- Fixed axle of a robot's hub motor; the wheel turns round it. Datum: z = 0 at the wheel's inner face, outward positive, mm.
- Two 6002 bearings (bore 15, width 9) at z = 2 to 11 and 32 to 41. Their inner rings stand still and are slid on by hand, the inboard one from the arm's end. A wave washer, 19 across and 0.7 fitted, lies outboard of that one.
- Stator: bore 16.97, pressed on, web from z = 24 to 31; key 5 x 5 x 10, sunk 3, centred at z = 26.
- The suspension arm grips from z = -44.5 to -8.5, in a saddle 15.05 wide and 12 high.
- The motor's leads run inside an 8 mm sleeve from the arm's end, and come out beside the stator's web.
- Load: 100 N at z = 22.5, five times that in shocks; torque 10 N·m.
- 6,000 a year.

Bearings, stator and clamp all sit on one line, so I turn the axle from C45 and grind its three seats in one setting. It is 86 mm long.

The journals are 14.99 mm, a sliding fit. Toward the arm the shank drops to 14.9 mm, so the inboard bearing passes it freely. A 19 mm collar from z = 11.7 to 24 backs the wave washer on one side and stops the stator on the other. Each of the three ground seats ends in an undercut at its shoulder, at z = 11.7, 24 and 32, 1 mm wide and 0.2 mm deep. No grinding wheel cuts a square corner: it leaves a fillet of some 0.3 mm, which would hold the stator off the collar. The undercuts are turned with a nose radius of 0.2 mm at most, so that their own fillets stay below the seats.

Two flats, 12 mm apart, take the torque into the arm. The weakest section in bending is there, at the clamp's edge: 500 N x 31 mm over 244 mm3 is 64 MPa, far below yield.

An 8 mm bore carries the sleeve and ends behind a side slot, 6.5 x 10 mm, cut through the collar, where the wall is thickest. The slot opens the tube, yet 10 N·m twists it to only about 30 MPa. The key slot lies on the opposite side.

CAD program (build123d, mm):

```python
"""Axle."""

import math
from build123d import *

WHEEL_INSIDE = 118.5
ARM_X = 92
ARM_HALF = 18
AXLE_D = 15
AXLE_FLATS = 12
AXLE_BORE = 8
AXLE_SEAT = 17
AXLE_COLLAR = 19
AXLE_END = -45
FLATS_END = ARM_X + ARM_HALF - WHEEL_INSIDE
AXLE_JOURNAL, AXLE_SHANK = AXLE_D - 0.01, AXLE_D - 0.1  # g6: the inner rings stand still under the load, and slide on by hand
KEY_SIZE, KEY_LENGTH, KEY_Z, KEY_SUNK = 5, 10, 26, 3  # DIN 6885 A 5 x 5 x 10
BEARINGS_Z = (2, 32)
BEARING_WIDE = 9
WAVE_FITTED = 0.7


def tan(degrees):
    return math.tan(math.radians(degrees))


def block(x0, x1, y0, y1, z0, z1):
    return Solid.make_box(x1 - x0, y1 - y0, z1 - z0, Plane((x0, y0, z0)))


def turned(points, mode=Mode.ADD):
    """A profile (radius, z), revolved about z."""
    add(Solid.revolve(Face(Wire.make_polygon([(r, 0, z) for r, z in points])), 360, Axis.Z), mode=mode)


AXLE_TIP, LID_TOP = BEARINGS_Z[1] + BEARING_WIDE, BEARINGS_Z[0] + BEARING_WIDE
AXLE_SHOULDERS = (LID_TOP + WAVE_FITTED, BEARINGS_Z[1])
LEAD_SLOT, LEAD_SLOT_WIDE, STATOR_WEB = (16, 19.5), 6.5, (24, 31)  # the stator's web is pressed against the axle's collar
AXLE_DRILLED = LEAD_SLOT[1] + 4
RELIEF_WIDE, RELIEF_DEEP = 1, 0.2  # undercut at each ground seat's shoulder; the tool's nose radius is 0.2 at most


def make_key(width=KEY_SIZE + 0.02):
    """In the axle's frame; it takes the stator's torque, and is tight in its slot."""
    with BuildPart() as key:
        with BuildSketch(Plane.XZ.offset(AXLE_SEAT / 2 - KEY_SUNK)):
            with Locations((0, KEY_Z)):
                SlotOverall(KEY_LENGTH, width, rotation=90)
        extrude(amount=KEY_SIZE)
    return key.part


r, shank, seat, collar, (low, high) = AXLE_JOURNAL / 2, AXLE_SHANK / 2, AXLE_SEAT / 2, AXLE_COLLAR / 2, AXLE_SHOULDERS
with BuildPart() as axle:
    turned([(0, AXLE_TIP), (r - 0.5, AXLE_TIP), (r, AXLE_TIP - 0.5), (r, high + RELIEF_WIDE), (r - RELIEF_DEEP, high + RELIEF_WIDE), (r - RELIEF_DEEP, high), (seat - 0.3, high), (seat, high - 0.3),
            (seat, STATOR_WEB[0] + RELIEF_WIDE), (seat - RELIEF_DEEP, STATOR_WEB[0] + RELIEF_WIDE), (seat - RELIEF_DEEP, STATOR_WEB[0]), (collar, STATOR_WEB[0]),
            (collar, low), (r - RELIEF_DEEP, low), (r - RELIEF_DEEP, low - RELIEF_WIDE), (r, low - RELIEF_WIDE),
            (r, BEARINGS_Z[0] - 1), (shank, BEARINGS_Z[0] - 1.5), (shank, AXLE_END + 0.5), (shank - 0.5, AXLE_END), (AXLE_BORE / 2, AXLE_END), (AXLE_BORE / 2, AXLE_DRILLED), (0, AXLE_DRILLED + AXLE_BORE / 2 * tan(20))])
    add([block(-10, 10, y, y + 5, AXLE_END - 1, FLATS_END) for y in (AXLE_FLATS / 2, -AXLE_FLATS / 2 - 5)], mode=Mode.SUBTRACT)
    with BuildSketch(Plane.XZ):  # the leads leave the bore here
        with Locations((0, sum(LEAD_SLOT) / 2)):
            SlotCenterToCenter(LEAD_SLOT[1] - LEAD_SLOT[0], LEAD_SLOT_WIDE, rotation=90)
    extrude(amount=-10, mode=Mode.SUBTRACT)
    add(make_key(KEY_SIZE), mode=Mode.SUBTRACT)

result = axle.part
```
